The removable plastic nose of a tractor needs a floor, in two halves, that it can be cemented to and bolted down by. Design one half; turned over, it serves the other side. That makes 100 a year.

- Datum: tractor's middle y = 0; x runs rearward from above the rear axle, along the floor, which rises 6.5° to the rear.
- The nose is ASA. Its outer rim crosses the middle at about x = −2,450, runs back through about y = 459 at x = −1,860, and ends at about x = −1,770. The floor runs on in the same curve under the rim of the fixed hood, not cemented to it, to x = −1,656, y about 478. A template gives the curve between.
- Steel tabs below take M6 bolts from underneath at (−2,288, 241) and (−1,730, 332).
- A radiator 400 mm wide stands up through the floor. The nose must slide forward past it.
- The nose comes off often for service. Sun and mud.

Sliding off past the radiator rules out a closed floor. Each half is an L: a front strip ahead of x = −2,330 and a side strip outside y = 215. Together they make a U that is open to the rear, with 15 mm beside the radiator on each side.

The material is ASA, like the nose, so solvent cement joins them and both grow alike in the sun. It is flat 10 mm sheet cut on a CNC router, which needs no tool of its own and follows the nose's curve exactly. A laser would melt and char ASA this thick, and the fumes contain hydrogen cyanide. The two halves stop 2 mm short of the middle.

Plastic threads would wear out with frequent removal. So each bolt place has an 8 mm hole for a brass M6 insert, and the 10 mm thickness takes one 9.5 long. The inner corner is rounded to 40 mm against cracks.

CAD program (FreeCAD, mm):

```python
"""Nose flange, the right half. It is drawn 10.15 above its place: its top is cemented under the nose's rim, which lies at z = 0."""

import math
import FreeCAD as App
import Part
from FreeCAD import Vector

LEFT, RIGHT = (-1, 1)
WALL, SEAM = 6, 4
SKIN = [  # the cage of the shell's inside, from the nose to the tail; each row runs from the rim up to the centre line
    [(-2100, 460, -470), (-2210, 432, -350), (-2355, 365, -250), (-2443, 245, -200), (-2459, 100, -180), (-2461, 0, -180)],
    [(-2060, 462, -410), (-2180, 416, -180), (-2333, 345, -10), (-2418, 235, 95), (-2436, 100, 125), (-2438, 0, 125)],
    [(-2010, 466, -350), (-2120, 414, -60), (-2283, 332, 200), (-2385, 218, 345), (-2406, 95, 378), (-2408, 0, 380)],
    [(-1940, 472, -290), (-2025, 425, 20), (-2170, 360, 320), (-2268, 240, 443), (-2305, 110, 461), (-2310, 0, 463)],
    [(-1830, 482, -240), (-1870, 446, 70), (-1920, 404, 340), (-1960, 300, 456), (-1980, 140, 481), (-1980, 0, 483)],
    [(-1550, 503, -200), (-1550, 474, 90), (-1550, 428, 345), (-1550, 318, 440), (-1550, 150, 459), (-1550, 0, 461)],
    [(-1100, 538, -190), (-1100, 511, 70), (-1100, 456, 315), (-1100, 335, 398), (-1100, 160, 420), (-1100, 0, 422)],
    [(-650, 570, -190), (-650, 541, 50), (-650, 466, 280), (-650, 335, 368), (-650, 160, 390), (-650, 0, 394)],
    [(-250, 592, -190), (-250, 561, 40), (-250, 468, 250), (-250, 332, 347), (-250, 160, 386), (-250, 0, 394)],
    [(50, 588, -190), (50, 556, 30), (50, 458, 225), (50, 330, 316), (50, 160, 344), (50, 0, 350)],
    [(220, 560, -190), (220, 526, 20), (220, 448, 195), (220, 340, 290), (220, 170, 280), (220, 0, 290)],
    [(330, 532, -190), (330, 496, 20), (330, 444, 175), (330, 355, 258), (330, 215, 130), (330, 0, 110)],
    [(480, 490, -190), (480, 456, 10), (480, 426, 125), (480, 365, 195), (480, 245, 20), (480, 0, 0)],
]
TAIL_FOOT, FLANGE_T, FLANGE_INSERT = -72, 10, (8, 9.5)
FLANGE_SPLIT = -1654
FLANGE_INSIDE = [(-2330, 2), (-2330, 215, 40), (-1420, 215, 20), (-1420, 420, 40)]
TAB_HOLE = (-20, -18)
TABS = [(-2268, 259, 0, 1), (-1710, 314, 0, -1), (-1390, 456, 0, 1), (-838, 484, 0, 1), (400, 435, TAIL_FOOT, 1)]  # the middle of each steel tab, and the height of the rim over it; 1 has its bolt inboard of the middle, -1 outboard. The first two carry the nose, the rest the hood


def faired(cage, steps=4):
    """Points on the cubic B-spline that a cage of points controls; it ends on the cage's ends."""
    cage = [cage[0] * 2 - cage[1], *cage, cage[-1] * 2 - cage[-2]]
    spans = [(k, i / steps) for k in range(len(cage) - 3) for i in range(steps)] + [(len(cage) - 4, 1)]
    return [(cage[k] * (1 - t) ** 3 + cage[k + 1] * (3 * t**3 - 6 * t * t + 4) + cage[k + 2] * (-3 * t**3 + 3 * t * t + 3 * t + 1) + cage[k + 3] * t**3) * (1 / 6) for k, t in spans]


def skin():
    """The inside face of the shell, on which it is formed."""
    rows = [[Vector(x, side * y, z) for side, half in ((LEFT, row), (RIGHT, row[-2::-1])) for x, y, z in half] for row in SKIN]
    surface = Part.BSplineSurface()
    surface.approximate(
        Points=[faired(list(column)) for column in zip(*map(faired, rows))],
        DegMin=3, DegMax=3, Continuity=2, Tolerance=0.3, ParamType="ChordLength",
    )
    return surface


def outside_of(surface, depth=WALL):
    """The other face of the sheet that lies on a forming tool."""
    u0, u1, v0, v1 = surface.bounds()
    up = surface.normal((u0 + u1) / 2, (v0 + v1) / 2).z
    return Part.OffsetSurface(surface, math.copysign(depth, up)).toShape()


def tab_holes():
    """The middles of the nose's bolts."""
    return [(x + TAB_HOLE[0], y + way * TAB_HOLE[1]) for x, y, z, way in TABS[:2]]


front = -2600
back = FLANGE_SPLIT - SEAM / 2

# the flange's inside edge, with room to spare beyond the shell
(x, y0), (_, y1, r) = FLANGE_INSIDE[:2]
c = r * (1 - math.sqrt(0.5))
arc = Part.Arc(Vector(x, y1 - r, 0), Vector(x + c, y1 - c, 0), Vector(x + r, y1, 0)).toShape()
before = Part.makePolygon([Vector(front, y0, 0), Vector(x, y0, 0), Vector(x, y1 - r, 0)])
after = Part.makePolygon([Vector(x + r, y1, 0), Vector(back, y1, 0), Vector(back, 700, 0), Vector(front, 700, 0), Vector(front, y0, 0)])
blank = Part.Face(Part.Wire(before.Edges + [arc] + after.Edges))

# the shell's outside parts the blank; the flange is the inboard piece
parted = blank.generalFuse([outside_of(skin())])[0]
flats = [f for f in parted.Faces if isinstance(f.Surface, Part.Plane)]
rim = min(flats, key=lambda f: f.CenterOfMass.y)

piece = rim.extrude(Vector(0, 0, FLANGE_T))
for hx, hy in tab_holes():
    piece = piece.cut(Part.makeCylinder(FLANGE_INSERT[0] / 2, FLANGE_T + 2, Vector(hx, hy, -1)))

result = piece.removeSplitter()
Part.show(result)
```
